- Joins one end of a relay coil's 0.08 mm wire to a plug blade. It carries 34 mA.
- Datum: x forward from the rear face of a plastic bar on the bobbin, z up from the blade's top edge.
- The bar is about 1.45 mm thick and reaches from z = 0 to 2. It holds the tag in a slot that can be cut to suit; the tag is pushed in from the front.
- The blade's rear face is at x = 2.75, and the blade is 2.7 mm wide. The joint to it is soldered after the coil has been lowered into place from above.
- The wire's end is wrapped and welded between bar and blade.
- A steel yoke stands 0.7 mm behind the bar, so the tag must not come through.
- 2,000,000 a year.

The tag has to bridge from a slot to a blade that arrives from below, so it is a small angle: one leg lies in the bar, the other hangs down behind the blade. Brass C260, 0.4 mm thick and 0.9 mm wide, is ample for 34 mA. It is blanked and bent in one progressive die and tinned for soldering.

The rear end stops 0.4 mm inside the bar, which keeps it 1.1 mm from the yoke. About 1 mm is gripped. A barb on each edge stands 0.1 mm proud, with its ramp toward the rear, so the tag slides in and then holds while the wire is wound on.

The hanging leg overlaps the blade by 0.9 mm in height and leaves a 0.1 mm gap for solder. That gap also lets the coil come down without scraping. The inside bend radius is 0.5 mm.

The part in CadQuery (millimetres):

```python
"""Coil tag.

Placed as in the relay: the bar's rear face is at x = -10 and the blade's top edge at z = 13.1.
"""

import cadquery as cq

BITE = 0.1  # the barbs stand this much proud of each edge
PLAY = 0.1
COIL_X = -7
BLADE_T = 0.5
YOKE_X = -12.2
YOKE_T = 1.5
YOKE_FACE = YOKE_X + YOKE_T
HOLDER_T = 0.7
BOBBIN_X = YOKE_FACE + HOLDER_T
TAG_W, TAG_T, TAG_R, TAG_Z = 0.9, 0.4, 0.5, (12.2, 14.3)
TAG_X = (BOBBIN_X + 0.4, COIL_X - BLADE_T / 2 - PLAY)


def mirrored(half):
    """The corners (u, v) of a symmetric outline, from its right half."""
    return half + [(-u, v) for u, v in reversed(half)]


def barb(edge, tip):
    """Corners of a barb on a stamped edge: a ramp up to the tip, then the step that holds."""
    return [(edge, tip - 0.6), (edge + BITE, tip), (edge, tip)]


TAG_BARB = barb(TAG_W / 2, 0.7)

rear, front = TAG_X
low, top = TAG_Z
tag = (
    cq.Workplane("XZ")
    .moveTo(rear, top - TAG_T)
    .lineTo(front - TAG_T - TAG_R, top - TAG_T)
    .tangentArcPoint((front - TAG_T, top - TAG_T - TAG_R), relative=False)
    .lineTo(front - TAG_T, low)
    .lineTo(front, low)
    .lineTo(front, top - TAG_T - TAG_R)
    .tangentArcPoint((front - TAG_T - TAG_R, top), relative=False)
    .lineTo(rear, top)
    .close()
    .extrude(TAG_W / 2, both=True)
)
barbs = (
    cq.Workplane(cq.Plane(origin=(rear, 0, top), xDir=(0, -1, 0), normal=(0, 0, 1)))
    .polyline(mirrored(TAG_BARB))
    .close()
    .extrude(-TAG_T)
)

result = tag.union(barbs)
```
